- Joins the steering stem to the two legs of a sweeper's front fork.
- Datum: the wheel axle's centre, with the stem's axis straight above it.
- Stem: a 45 mm shoulder rests on the crown's top face, 151 mm up. Below it a 35 mm spigot goes into the crown.
- Steering stop: a bar 20 mm wide lies on the top face, from 26 mm behind the stem's axis rearward.
- Legs: upright 8 mm plates, 116 mm apart inside and 76 mm long fore and aft at the top. They end under the crown.
- Tyre: its top is 125 mm up, and it is 100 mm wide.
- Loads at the axle: 3.1 kN rearward from a kerb; 3.5 kN upward on rough paving.
- Wet and gritty. 200 a year.

The kerb decides this plate. Its 3.1 kN acts about 145 mm below the crown, 450 N m in all, and each half of the crown carries 225 N m from a leg to the stem as torsion. In a section of 76 x 12 mm that is 225,000 / (0.30 x 76 x 12²) = 69 MPa of shear. Rough paving bends the same section beside the stem with 78 N m, or 43 MPa. S355 leaves a good margin for the welds.

There are 26 mm between the top face and the tyre; 12 mm of steel leaves 14 mm for stones and mud.

The outline is a plain rectangle, 132 x 76 mm, flush with the legs' outer faces and edges, so the legs are set by eye and square. The 35.4 mm hole lets the stem drop in before welding. It is laser-cut and needs no machining.

The part in FreeCAD (millimetres):

```python
"""Fork crown. z runs up the stem's axis from the floor; the wheel axle's centre is at z = 125."""

import FreeCAD as App
import Part
from FreeCAD import Vector

FORK_X = 58
FORK_T = 8
FORK_TOP = 276
FORK_W = 76
CROWN_T = 12
CROWN_SPIGOT = 35

width = 2 * (FORK_X + FORK_T)
bottom = FORK_TOP - CROWN_T

crown = Part.makeBox(width, FORK_W, CROWN_T, Vector(-width / 2, -FORK_W / 2, bottom))
hole = Part.makeCylinder((CROWN_SPIGOT + 0.4) / 2, CROWN_T + 2, Vector(0, 0, bottom - 1))

result = crown.cut(hole)
Part.show(result)
```
